Pressing this button on the rear end of a hand-held hardness tester moves a release pin 2 mm forward and fires the instrument. Measured forward from the end cap's rear face, the cap offers a 6.5 H7 bore 5 mm deep, whose floor surrounds a 5.6 mm pocket; at rest the pin's 2 mm shoulder lies 3 mm inside, with an M1.6 x 0.35 stud 4 mm long pointing rearward, and round it a spring 5.3 mm outside pushes the button back with less than 2 N. Firing takes up to 6 N, but the stop at the end of travel must bear 50 N and a knock from the side must not bend the stud, in dusty shops and yards at 0 to 40 °C, for 3,000 instruments a year.

A thin M1.6 stud can hold the button, but it should not take knocks or misuse. So the button is a plain cylinder of 6.46 mm, only 0.02 mm clear a side in the cap, which then takes a side blow in the stud's place. It reaches 3 mm into the 5 mm bore and lands on the bore's floor after 2 mm. There 50 N bears on a ring of about 6.1 mm², which is 8 MPa, and the thread carries none of it.

I turn it from 303 stainless, which cuts freely and needs no coating against rust, and polish it. It is 9.5 mm long, so 6.5 mm stands out at rest and 4.5 mm when pressed, and the cap doesn't stop the finger first. The thread is 5 mm deep for a 4 mm stud, so the pin's shoulder seats before the stud bottoms. The drilled hole goes on to 6.5 mm to give the tap room, and 3 mm of solid metal remains above it.

The model, in FreeCAD:

```python
"""Release button. Z runs rearward from its front end, which at rest lies 3 mm inside the end cap's rear face."""

import FreeCAD as App
import Part
from FreeCAD import Vector

PIN_THREAD = (1.6, 0.35)
EDGE = 0.3
BUTTON_D = 6.46
BUTTON_OUT = 6.5
BUTTON_IN, BUTTON_TAP_L, BUTTON_CORE_L = 3, 5, 6.5
BUTTON_L = BUTTON_IN + BUTTON_OUT


def barrel(d, z0, z1):
    return Part.makeCylinder(d / 2, z1 - z0, Vector(0, 0, z0))


def rims(shape, d, *heights):
    """The round edges of that diameter at those heights."""
    return [e for e in shape.Edges
            if isinstance(e.Curve, Part.Circle)
            and abs(2 * e.Curve.Radius - d) < 1e-3
            and any(abs(e.Curve.Center.z - z) < 1e-3 for z in heights)]


def core_d(thread):
    return thread[0] - thread[1]


button = barrel(BUTTON_D, 0, BUTTON_L)
button = button.makeChamfer(EDGE, rims(button, BUTTON_D, BUTTON_L))
button = button.makeChamfer(EDGE / 3, rims(button, BUTTON_D, 0))
button = button.cut(barrel(core_d(PIN_THREAD), 0, BUTTON_CORE_L))
button = button.cut(barrel(PIN_THREAD[0], 0, BUTTON_TAP_L))

result = button
Part.show(result)
```
